The top plate of a small indoor rover carries its controller, a terminal strip, a pan servo and 2 N of spare load. With x rearward from the front end of the side walls and y from the centre line, it sits on 5 mm walls with outer faces at y ±45 (10 mm tabs, 5 mm high, at x 8 and 142; M3 at x 31 and 119), a 5 mm bulkhead at x 24.5 and a 5 mm hatch ending at x 150 (each with a 16 mm tab at y 0). The servo hangs through it, case 22 x 12.2 mm centred at x -21, with M2 screws 27.8 mm apart along x; the controller has M2.5 screws at (136, 24.2), (134.8, -24.2), (84, 19.1) and (84, -9), the strip M3 at x 32, y 14.5 and -8.5, and a dozen thin wires come up between these two, with one more just ahead of the strip; make one a year.

A flat plate with many openings and no series behind it is a job for the laser. I take white acrylic, 5 mm thick, so that the wall tabs end flush with its top. The load hardly matters: 2 N in the middle of the 80 mm between the walls gives about 0.1 MPa.

The servo sits ahead of the walls, so the plate runs on as a half-round nose of 45 mm radius. Its window is 23.3 x 12.7 mm, to take cases of slightly different make. Separate holes for the M2 screws would leave webs of about 1 mm beside the window, so I cut them as 2.4 mm notches open to it.

The wall-screw holes have only 0.9 mm of plate outside them. They are drilled, since the beam would melt that web. A 16 mm hole at x 56 passes the wires between strip and controller, and a 5 mm one at x 10 takes a single signal wire. The rear notch is open, so that the hatch slides in from behind.

CAD program (FreeCAD, mm):

```python
"""Deck."""

import FreeCAD as App
import Part
from FreeCAD import Vector

T = 5
WIDTH = 90
LENGTH = 150
WALL_Y = (WIDTH - T) / 2
PLAY = 0.3  # of a tab, nut or screw in its slot
TAB_W = 10
TAB_X = (8, LENGTH - 8)
SCREW_X = (31, LENGTH - 31)
WALL_SCREWS = [(x, y) for y in (-WALL_Y, WALL_Y) for x in SCREW_X]
M3_HOLE = 3.2
M3_CUT = 3.6  # the smallest hole that the laser cuts in these plates
BULKHEAD_X = 24.5
BULKHEAD_TAB = 16
DECK_HOLE = (56, 0, 16)  # x, y, diameter
SIGNAL_HOLE = (10, 20, 5)  # x, y, diameter, for the infrared ranger's output
PAN_X = -26
SERVO = (22, 12.2)
SERVO_AXIS = 6  # from the lead's end of the case
SERVO_WINDOW = (23.3, 12.7)  # takes any maker's 9 g case
SERVO_NOTCH = 2.4  # for the screws, open to the window so that no thin web is left
SERVO_HOLE_PITCH = 27.8
SERVO_MID = SERVO[0] / 2 - SERVO_AXIS
UNO = (68.6, 53.3, 1.6)
UNO_HOLES = [(14, 2.5), (15.2, 50.8), (66, 7.6), (66, 35.6)]
UNO_AT = [(LENGTH - x, UNO[1] / 2 - y) for x, y in UNO_HOLES]
STRIP_AT = (32, 3)
POLE_PITCH = 11.5
SIDES = (-1, 1)


def block(x, y, length, width):
    """A block as thick as the deck, centred on x, y."""
    return Part.makeBox(length, width, T, Vector(x - length / 2, y - width / 2, 0))


def pin(x, y, d):
    """A round pin as long as the deck is thick."""
    return Part.makeCylinder(d / 2, T, Vector(x, y, 0))


def slot(x, y, pitch, width):
    """A round-ended slot along x, with its end centres a pitch apart."""
    a, r = pitch / 2, width / 2
    edges = [
        Part.LineSegment(Vector(x - a, y - r, 0), Vector(x + a, y - r, 0)).toShape(),
        Part.Arc(Vector(x + a, y - r, 0), Vector(x + a + r, y, 0), Vector(x + a, y + r, 0)).toShape(),
        Part.LineSegment(Vector(x + a, y + r, 0), Vector(x - a, y + r, 0)).toShape(),
        Part.Arc(Vector(x - a, y + r, 0), Vector(x - a - r, y, 0), Vector(x - a, y - r, 0)).toShape(),
    ]
    return Part.Face(Part.Wire(edges)).extrude(Vector(0, 0, T))


def plate_outline():
    """The deck's outline: a half-round nose, with the notches and screw holes of the walls."""
    r = WIDTH / 2
    sides = Part.makePolygon([Vector(0, -r, 0), Vector(LENGTH, -r, 0), Vector(LENGTH, r, 0), Vector(0, r, 0)])
    nose = Part.Arc(Vector(0, r, 0), Vector(-r, 0, 0), Vector(0, -r, 0)).toShape()
    plate = Part.Face(Part.Wire(sides.Edges + [nose])).extrude(Vector(0, 0, T))
    cuts = [block(x, side * WIDTH / 2, TAB_W + PLAY, 2 * T) for x in TAB_X for side in SIDES]
    cuts += [pin(x, y, M3_HOLE) for x, y in WALL_SCREWS]
    return plate.cut(cuts)


deck = plate_outline()

window = block(PAN_X + SERVO_MID, 0, *SERVO_WINDOW)
window = window.makeFillet(0.6, [e for e in window.Edges if e.BoundBox.ZLength > T / 2])
deck = deck.cut(window)
deck = deck.cut(slot(PAN_X + SERVO_MID, 0, SERVO_HOLE_PITCH, SERVO_NOTCH))

cuts = [
    block(LENGTH, 0, 2 * T, BULKHEAD_TAB + PLAY),  # the hatch's upper stop
    block(BULKHEAD_X, 0, T + PLAY, BULKHEAD_TAB + PLAY),
]
cuts += [pin(x, y, d) for x, y, d in (DECK_HOLE, SIGNAL_HOLE)]
cuts += [pin(x, y, M3_CUT) for x, y in UNO_AT]
cuts += [pin(STRIP_AT[0], STRIP_AT[1] + side * POLE_PITCH, M3_CUT) for side in SIDES]

result = deck.cut(cuts).removeSplitter()
Part.show(result)
```
